On each end of a bench grinder's shaft, a spacer passes the clamping force of the wheel nut, about 2.5 kN, from the inner wheel flange to the ball bearing. The shaft is 16.9 mm thick there. The bearing's inner ring is 24.4 mm across, and its outer face lies 16 mm from the flange, which has a flat hub 32 mm across and a 16.3 mm bore. The spacer turns at up to 3,000 rpm inside a fixed hole of 24 mm. Any tilt shows up as wobble at the rim of the 200 mm wheel. Two per machine make 100,000 a year.

This is a plain ring whose two ends matter more than anything else. If they are 0.01 mm out of parallel across 22 mm, the wheel's rim can wobble by 0.09 mm. So it is pressed and sintered to shape in steel, which leaves almost no waste, and only the ends are ground, parallel and to 16 mm.

The bore is 17.2 mm, an easy slide over the 16.9 mm shaft, so the end faces do the aligning. The outside is 22 mm. That bears fully on the bearing's inner ring, stays off its seal, and turns with 1 mm of air in the 24 mm hole. The ring's section is 148 mm², so 2.5 kN presses it with 17 MPa, which is light work for sintered steel.

The model, in CadQuery:

```python
"""Sleeve."""

import cadquery as cq

BEARING_BORE = 17
BEARING_W = 12
SHOULDER_X = 93
WHEEL_W = 20
WHEEL_X = 137.5
BLOTTER_T = 0.5
FLANGE_T = 3.5
FLANGE_DISH = 2.5
SLEEVE_BORE, SLEEVE_D = BEARING_BORE + 0.2, 22
CLAMP = WHEEL_W / 2 + BLOTTER_T + FLANGE_DISH + FLANGE_T
JOURNAL_END = SHOULDER_X + BEARING_W
SLEEVE_L = WHEEL_X - CLAMP - JOURNAL_END

result = (
    cq.Workplane("XY")
    .circle(SLEEVE_D / 2)
    .circle(SLEEVE_BORE / 2)
    .extrude(SLEEVE_L)
)
```
